This is the first gear on a small robot's motor, running in grease at 11,500 rpm unloaded and passing 2.5 N mm at stall to a PA6 crown gear of 24 teeth, module 0.5, at a ratio of 8:3. It is pushed onto a 2 mm shaft that ends 8.3 mm from the motor's face and carries a straight knurl, 2.1 mm across, from 4 to 8 mm. Measured from the same face, the crown's teeth lie from 6.6 to 7.6 mm, the gearbox wall ends at 1.2 mm and the motor's own boss at 1.6 mm, and a gear passing overhead allows a radius of 3.2 mm; 40,000 are made a year.

A ratio of 8:3 against 24 teeth gives nine. I mould the pinion in acetal, which runs well on PA6 and is tough enough to be pressed onto a knurl.

The teeth are module 0.5 with a profile shift of +0.2, which thickens them at the root. Their tips reach 2.85 mm, under the gear overhead. At stall the tooth force is only 2.5 / 2.25 = 1.1 N.

The length is 5 mm. Pushed on until it is flush with the shaft's end, the pinion covers the whole knurl and the crown's teeth, and stays 1.7 mm clear of the motor's boss.

The wall between bore and tooth root is only 0.73 mm, so a heavy press fit could split it. The bore is therefore 1.99 ±0.045 mm, almost the size of the plain shaft, and the knurl cuts its own grooves to carry the torque. A 0.3 mm lead-in starts it straight.

CAD program (CadQuery, mm):

```python
"""Motor pinion. z = 0 is its end toward the motor, 3.3 mm from the motor's face; +Z points to the shaft's end."""

from math import acos, cos, degrees, pi, radians, sin, tan
import cadquery as cq

LEAD_IN = 0.3
MODULE = 0.5
PRESSURE_ANGLE = 20
BACKLASH = 0.1
ROOT_R = 0.12
MOTOR_TEETH = 9
MOTOR_SHIFT = 0.2
PINION_L = 5
PINION_BORE = 1.99


def polar(r, angle):
    return r * cos(radians(angle)), r * sin(radians(angle))


def half_section(*points):
    """A section through (radius, z) points, to be revolved about Z."""
    return cq.Workplane("XZ").polyline(points).close()


def tooth_half_angle(teeth, shift, r):
    """Half the angle, in radians, that an involute tooth takes up at radius r."""
    pitch_r, alpha = MODULE * teeth / 2, radians(PRESSURE_ANGLE)
    thickness = MODULE * (pi / 2 + 2 * shift * tan(alpha)) - BACKLASH / 2
    there = acos(min(1, pitch_r * cos(alpha) / r))
    return thickness / (2 * pitch_r) + tan(alpha) - alpha - tan(there) + there


def spur(teeth, shift, z):
    """A gear's outline at height z, with a tooth on +X."""
    pitch_r = MODULE * teeth / 2
    root, tip = pitch_r - MODULE * (1.25 - shift), pitch_r + MODULE * (1 + shift)
    foot = root + ROOT_R
    start = max(foot, pitch_r * cos(radians(PRESSURE_ANGLE)))
    middle = 0.6 * start + 0.4 * tip

    def at(k, side, r):
        return polar(r, k * 360 / teeth + side * degrees(tooth_half_angle(teeth, shift, r)))

    gear = cq.Workplane("XY", origin=(0, 0, z)).moveTo(*at(0, -1, foot))
    for k in range(teeth):
        if start > foot:
            gear = gear.lineTo(*at(k, -1, start))
        gear = (
            gear.threePointArc(at(k, -1, middle), at(k, -1, tip))
            .lineTo(*at(k, 1, tip))
            .threePointArc(at(k, 1, middle), at(k, 1, start))
        )
        if start > foot:
            gear = gear.lineTo(*at(k, 1, foot))
        gear = gear.threePointArc(at(k + 0.5, 0, root), at(k + 1, -1, foot))
    return gear.close()


def bore(d, bottom, top):
    """A through bore with a lead-in at its lower end."""
    return half_section(
        (0, bottom), (d / 2 + LEAD_IN, bottom), (d / 2, bottom + LEAD_IN), (d / 2, top), (0, top)
    ).revolve(360, (0, 0, 0), (0, 1, 0))


pinion = spur(MOTOR_TEETH, MOTOR_SHIFT, 0).extrude(PINION_L).cut(bore(PINION_BORE, 0, PINION_L))

result = pinion
```
